This plate closes the outer side of the right-hand track unit on a slope mower, and holds the outer ends of its axles. 200 a year.

Positions are mm rearward and up from the ground point below the front idler:

- M10 bolts into axle or spacer ends: rear idler (715, 92), rollers (222, 78) and (479, 78), spacers (306, 205) and (576, 205).
- The front idler's M10 bolt, at height 92, slides from −10 to +30.
- The sprocket's flanged bearing at (434, 260): four M10 bolts on a 70 mm square, on the inner face. The shaft's end bolt is fitted from outside.
- A spanner must reach the tension screw's head at (129, 110). The head travels with the front idler.
- The screw's block, 33 × 26 × 12 mm, is welded to the inner face, its middle at (103, 106).
- The plate's inner face lies 9 mm inside the track's outer edge, so the plate must clear the track's loop. The track's inner face runs 26 mm above ground, round idlers of 66 mm radius and a sprocket of 90 mm.
- The bearing carries 0.8 kN.
- Stones and mud.

The bearing's load acts in the plate's own plane and is small: 800 N over four M10 bolts in 2.5 mm sheet is 8 MPa of hole pressure. So the sheet can be thin, but a flat one nearly 770 mm long would bend when it strikes a stump. I laser cut it from 2.5 mm S235 and fold its three long edges outward to lips 18 mm deep.

The outline is a low triangle that follows the track. With the front idler at its datum place, even the folds stay 6 mm inside the moving rubber.

A 72 mm hole at the sprocket gives access to the shaft's end bolt and leaves 8 mm of metal to the bearing's bolt holes. The front idler has a slot 11 mm wide with 40 mm of travel. The foremost of four windows lies over the tension screw's head and runs from 104 to 168, since the head travels with the idler. At +30 the head reaches back to 165. A window half as long would end at 136, and a spanner would lose the head as the track is slackened.

CAD program (CadQuery, mm):

```python
"""Right track plate.

x runs rearward and y up, from a point on the ground 6 mm behind the brief's datum: add 6 to x for the brief's figures.
The inner face lies on z = 0, and the lips point to -z.
"""

import cadquery as cq

SIDES = (-1, 1)  # right, left
CLEAR = {3: 3.4, 4: 4.5, 6: 6.6, 8: 9, 10: 11, 12: 13.5}  # ISO 273 medium
EDGE_BREAK = 0.3  # brushes break the cut edges of large sheets; small pieces are tumbled instead
UCF_E = 70
FRONT_IDLER, REAR_IDLER, SPROCKET = (-6, 92), (709, 92), (428, 260)
ROAD_ROLLERS = [(216, 78), (473, 78)]
STAYS = [(300, 205), (570, 205)]
OUTER_T = 2.5
OUTER_LIP = 18
TRACK_PLATE = [(-32, 42), (736, 42), (736, 132), (448, 324), (412, 324), (-32, 129)]
TRACK_LIPS = {0: (4, 764), 2: (4, 284), 4: (60, 480)}  # the edges of the outer plate that are folded out, from and to
TRACK_WINDOWS = [(130, 118, 64, 48), (280, 119, 32, 48), (586, 119, 32, 48), (432, 160, 132, 48)]  # middle (rearward, up), long, high; the first spans the travel of the tension screw's head
SPROCKET_HOLE, TENSION_TRAVEL = 72, (-10, 30)


def square(at, side=UCF_E):
    return [(at[0] + a * side / 2, at[1] + b * side / 2) for a in SIDES for b in SIDES]


def track_lip(length):
    """Its root laps into the plate, whose edge is x = 0."""
    return (
        cq.Workplane("XY")
        .moveTo(-OUTER_T, 0)
        .lineTo(0, 0)
        .tangentArcPoint((2 * OUTER_T, 2 * OUTER_T), relative=False)
        .lineTo(2 * OUTER_T, OUTER_LIP)
        .lineTo(OUTER_T, OUTER_LIP)
        .lineTo(OUTER_T, 2 * OUTER_T)
        .tangentArcPoint((0, OUTER_T), relative=False)
        .lineTo(-OUTER_T, OUTER_T)
        .close()
        .extrude(length)
        # the edges round both faces of the folded sheet
        .edges("(|Z and (>Y or <X)) or (not (|Z or >Y or <X))")
        .chamfer(EDGE_BREAK)
    )


plate = (
    cq.Workplane("XY")
    .polyline(TRACK_PLATE)
    .close()
    .extrude(-OUTER_T)
    .edges("|Z and >Y")
    .fillet(20)
)

plate = (
    plate.pushPoints([REAR_IDLER, *ROAD_ROLLERS, *STAYS, *square(SPROCKET)])
    .hole(CLEAR[10])
    .pushPoints([SPROCKET])
    .hole(SPROCKET_HOLE)
    .pushPoints([(FRONT_IDLER[0] + sum(TENSION_TRAVEL) / 2, FRONT_IDLER[1])])
    .slot2D(TENSION_TRAVEL[1] - TENSION_TRAVEL[0] + CLEAR[10], CLEAR[10])
    .cutThruAll()
)

for x, y, long, high in TRACK_WINDOWS:
    window = cq.Workplane("XY").center(x, y).rect(long, high).extrude(-OUTER_T).edges("|Z").fillet(3)
    plate = plate.cut(window)

plate = plate.faces("|Z").edges().chamfer(EDGE_BREAK)

for k, (start, end) in TRACK_LIPS.items():
    corner = cq.Vector(*TRACK_PLATE[k], 0)
    way = (cq.Vector(*TRACK_PLATE[k + 1], 0) - corner).normalized()
    place = cq.Plane(origin=corner + way * start, xDir=way.cross(cq.Vector(0, 0, 1)), normal=way)
    plate = plate.union(track_lip(end - start).val().moved(cq.Location(place)))

result = plate
```
